A robot charges through two bare contacts in its underside, pressed by sprung fingers in the dock. For one contact, measure upward from its lower face, the one the fingers touch. The plastic floor that it lies against starts at 0.4 mm, and its inner side is at 5.7 mm. Through the floor run two slots, each 1.2 by 12.9 mm, with their middles 15.2 mm apart. Inside, a wire 1.3 mm across is soldered to the contact. It passes 0.6 A at 19 V. The fingers land within a few millimetres of the middle, thousands of times, on a surface that sees dust and mop water. It is fitted by hand from below. Yearly quantity: 200,000.

This is a strip-metal job: 200,000 a year run well on a progressive die. Brass conducts, bends and solders easily, and nickel plating protects the face from water and wear.

The sheet is 0.4 thick. Beside its slit, one tab still has (13 − 3 − 0.6) × 0.4 = 3.8 mm² for 0.6 A, so strength decides the thickness and not the current. The face is 16 across, with a flat of 14.4 by 16.5 that leaves the fingers room to miss the middle.

Two tabs fold up through the slots, bent round an inner radius equal to the thickness. They are 13 wide, a slight press in the slots. A barb of 0.4 on each edge couldn't snap in: the barbs would make the tab 13 + 2 × 0.4 = 13.8 wide in a slot of 12.9, and solid brass doesn't spring edgewise. Each barb would plough 0.45 deep into the plastic, and leave itself little to catch on. So each tab has a slit instead, 0.6 wide and 3 from one edge, from its end down to 5.4, which is 0.3 below the floor's inner side. Once the contact is in place, the strip beside the slit is bent outward over the floor, so no screw or glue is needed. The two strips stand at opposite corners, so the contact fits either way round. The tabs end at 9, which leaves over 3 mm above the floor for the solder joint.

The model, in OpenSCAD, shows the strips upright, as they are before fitting:

```openscad
// Charging pad. z = 0 is the contact face; two tabs stand up through the floor.
// A strip of each is bent outward over it once the pad is in place.

$fn = 96;

WALL = 2.5;
SIDES = [1, -1];  // left, right
BELLY_Z = 10;
FLOOR_Z = BELLY_Z + WALL;
PAD_W = 16;
PAD_T = 0.4;
PAD_Z = 9.2;
TAB_W = 13;
TAB_L = 9;
TAB_SOCKET_Z = FLOOR_Z + 2;
FOLD_W = 3;    // the strip that is bent over the floor
SLIT_W = 0.6;  // the slit beside it
SLIT_Z = TAB_SOCKET_Z - PAD_Z + PAD_T - 0.3;  // the slit's lower end, from the contact face

PAD_BEND = 0.4;

half = PAD_W / 2;
r = PAD_BEND + PAD_T;

module rect(x0, x1, y0, y1, r) {
    hull()
        for (x = [x0 + r, x1 - r], y = [y0 + r, y1 - r])
            translate([x, y]) circle(r);
}

module centred(w, h, r) {
    rect(-w / 2, w / 2, -h / 2, h / 2, r);
}

// The bent strip, seen along y: the contact face with a tab at each end.
module tabs() {
    difference() {
        rect(-half, half, 0, 2 * TAB_L, r);
        rect(-half + PAD_T, half - PAD_T, PAD_T, 2 * TAB_L, PAD_BEND);
        translate([-PAD_W, TAB_L]) square([2 * PAD_W, 2 * TAB_L]);
    }
}

difference() {
    union() {
        linear_extrude(PAD_T) centred(PAD_W - 2 * r, PAD_W + 0.5, 1.2);
        rotate([90, 0, 0])
            linear_extrude(TAB_W, center = true) tabs();
    }
    // the strips stand at opposite corners, so that the pad fits either way round
    for (s = SIDES)
        translate([s * half - 1, s * (TAB_W / 2 - FOLD_W - SLIT_W / 2) - SLIT_W / 2, SLIT_Z])
            cube([2, SLIT_W, TAB_L + 1 - SLIT_Z]);
}
```
